This part closes the hollow underside of a filter funnel's base. It seals magnets in and forms the floor of an air passage from a central hub to a side port.

Interfaces, from the plane on which the part lands, with the port along +Y:
- The base is PPSU. Its outer ledge reaches 72.4 mm diameter.
- Hub wall: 29.4 mm inside, 1.4 mm thick.
- Channel: 8 mm wide between 1.2 mm walls, from the hub to Y = 28.6 mm.
- Port: 7 mm thread, axis 5 mm above the plane.
- A rubber gasket buttons into a 26 mm hole here and needs a 1.5 mm thick edge.

Requirements:
- Hub and channel see full vacuum; the rest stays sealed for good.
- Splashes must drain back to the hub.
- Water and 121 °C steam.
- 5,000 a year.

The joint must stay tight through steam, with no adhesive in the air passage, so I weld it ultrasonically. That calls for the base's own resin, PPSU, injection moulded between two plates.

The disc is 72.2 mm across and 1.5 mm thick, with the 26 mm hole for the gasket. Across the channel, full vacuum on a 9.2 mm span gives less than 3 MPa. Ridges 0.3 mm high melt to make the weld. One runs round the edge at 71 mm diameter, the other follows the middle of the hub and channel walls. Together they cut the magnet space off from the air passage. A 0.2 mm chamfer at the outer edge takes flash.

A ramp 7.8 mm wide stands in the channel. It rises 1.1 mm towards the port and stays 0.4 mm below the thread's lowest point, so splashes run to the hub. It also holds the disc at the one angle where the ridges meet their walls, but it doesn't bar the others: there the ramp can drop into the empty space between hub and magnets, and the disc still lies flat. Welded like that, the air passage would leak into the magnet space. So each disc must be tried by hand before welding: only with its ramp in the channel does it refuse to turn.

The part in build123d (millimetres):

```python
"""Base closure. z = 0 is its underside; it lands on the base at z = 1.5, and the port lies along +Y."""

from build123d import *

DRAFT = 0.2  # fillet at the hole's upper edge
RIB = 1.2
PLAY = 0.1
ROOT = 0.4  # from the thread down to the ramp, and from the hose barb's inner end to the channel's end
MAGNET_R = 34.5
MAGNET_H = 8.5
MAGNET_BED = 0.5
MAGNET_END_PLAY = 0.2
POCKET_R = MAGNET_R + MAGNET_BED
BASE_CLOSURE_T = 1.5
WELD_H, WELD_W, WELD_LEDGE, FLASH_TRAP = 0.3, 0.5, 1.2, 0.2  # energy directors and the ledges that they meet
CLOSURE_R = POCKET_R + WELD_LEDGE
DECK_T = 1.3
HUB_R = 14.7
HUB_WALL = 1.4
POCKET_DEPTH = DECK_T + MAGNET_H + MAGNET_END_PLAY
CLOSURE_BORE_R = 13
THREAD_D = 7
THREAD_L = 14
PORT_FACE_Y = 47.5
SIDE_DEPTH = 5
CHANNEL_W = 8
SOCKET_DEPTH = 4.5
HEX_Z = THREAD_L + SOCKET_DEPTH
BARB_Y = PORT_FACE_Y - HEX_Z


def profile(*corners):
    """A face on XZ through corners (r, z) or (r, z, fillet radius)."""
    with BuildSketch(Plane.XZ) as outline:
        with BuildLine():
            Polyline([c[:2] for c in corners], close=True)
        make_face()
        for r, z, radius in (c for c in corners if len(c) == 3):
            fillet(outline.vertices().sort_by_distance((r, z, 0))[0], radius)
    return outline.sketch


CHANNEL_END_Y = BARB_Y - ROOT


def weld_ridge(r, z):
    """Section of an energy director that stands on the face at z."""
    return profile((r - WELD_W / 2, z), (r + WELD_W / 2, z), (r, z + WELD_H))


# Welded at its edge, and round hub and air channel: magnets and ribs are sealed in
edge, top = CLOSURE_R - PLAY, BASE_CLOSURE_T
with BuildPart() as closure:
    revolve(profile((CLOSURE_BORE_R, 0), (edge, 0), (edge, top - FLASH_TRAP), (edge - FLASH_TRAP, top), (CLOSURE_BORE_R, top, DRAFT)), Axis.Z)
    revolve(weld_ridge(POCKET_R + WELD_W, top), Axis.Z)
    with BuildSketch(Plane.XY.offset(top)):
        for side, mode in ((WELD_W, Mode.ADD), (-WELD_W, Mode.SUBTRACT)):
            Circle(HUB_R + (HUB_WALL + side) / 2, mode=mode)
            Rectangle(CHANNEL_W + RIB + side, CHANNEL_END_Y + (RIB + side) / 2, align=(Align.CENTER, Align.MIN), mode=mode)
    extrude(amount=WELD_H, taper=35)
    # A ramp keys the closure in the channel and drains it from the port to the hub
    end, sill = CHANNEL_END_Y - PLAY, POCKET_DEPTH - SIDE_DEPTH - THREAD_D / 2
    with BuildSketch(Plane.YZ):
        Polygon((HUB_R, top), (end, top), (end, top + sill - ROOT), align=None)
    extrude(amount=CHANNEL_W / 2 - PLAY, both=True)

result = closure.part
```
